- Fixed lower half of a satellite receiver's post on a boat's deck; 120 a year.
- Datum: the seating plane on the deck's gasket, on the post's axis, in mm.
- Upper half: a stud 28 across, with a pilot 13.9 across and 8 long. Its shoulder rests at z 49.2.
- A split clamp with a 28 bore grips both halves, from z 32.2 up.
- Deck: holes for four M5 screws on radius 29, at 45 degrees to the boat's length; a backing plate lies below.
- The receiver's lead enters the boat here, through an M12 x 1.5 gland, 15 across flats, 27 aft of the axis.
- Load: 40 N from any side at z 106.
- The receiver must stand upright. Rain and sun.

Post and seating face must be square to each other, and a lathe gives that. I turn the foot from one piece of 6061 and anodise it.

The post is 28 mm across to suit the clamp, which holds its top 17 mm. A 14 mm bore takes the stud's pilot and lines the halves up. It runs on down to 12 mm above the base, so no water path opens through the foot. At the bottom of the bore the stress is 40 x 94 / 2,020 = 1.9 MPa. Strength is no concern; the width is there for the clamp and for stiffness.

The flange is 74 mm across and 6 thick, which gives the gland four turns of thread. Between gland and post a spanner has over 4 mm of room, and outside the thread 4 mm of metal remain. The four screw holes are 5.5 mm. Edges have 1 mm chamfers.

CAD program (CadQuery, mm):

```python
"""Receiver foot."""

import cadquery as cq

CLEAR = {3: 3.4, 4: 4.5, 5: 5.5, 6: 6.6}  # clearance holes
GASKET_FIT = 0.8
DECK_Z = 250
FOOT_D, FOOT_T = 74, 6
FOOT_SCREW_R = 29
FOOT_GLAND_Y = 27
POST_D = 28
POST_TOP = 300
POST_PILOT_D = 14
FOOT_Z = DECK_Z + GASKET_FIT

height = POST_TOP - FOOT_Z
post = (
    cq.Workplane("XY")
    .circle(POST_D / 2)
    .extrude(height)
    .faces(">Z")
    .edges()
    .chamfer(1)
)
foot = (
    cq.Workplane("XY")
    .circle(FOOT_D / 2)
    .extrude(FOOT_T)
    .faces(">Z")
    .edges()
    .chamfer(1)
    .union(post)
    .faces(">Z")
    .workplane(origin=(0, 0, 0))
    .hole(POST_PILOT_D, height - 2 * FOOT_T)
    .polarArray(FOOT_SCREW_R, 45, 360, 4)
    .hole(CLEAR[5])
    .pushPoints([(0, FOOT_GLAND_Y)])  # M12 x 1.5 for the gland
    .hole(12)
)

result = foot
```
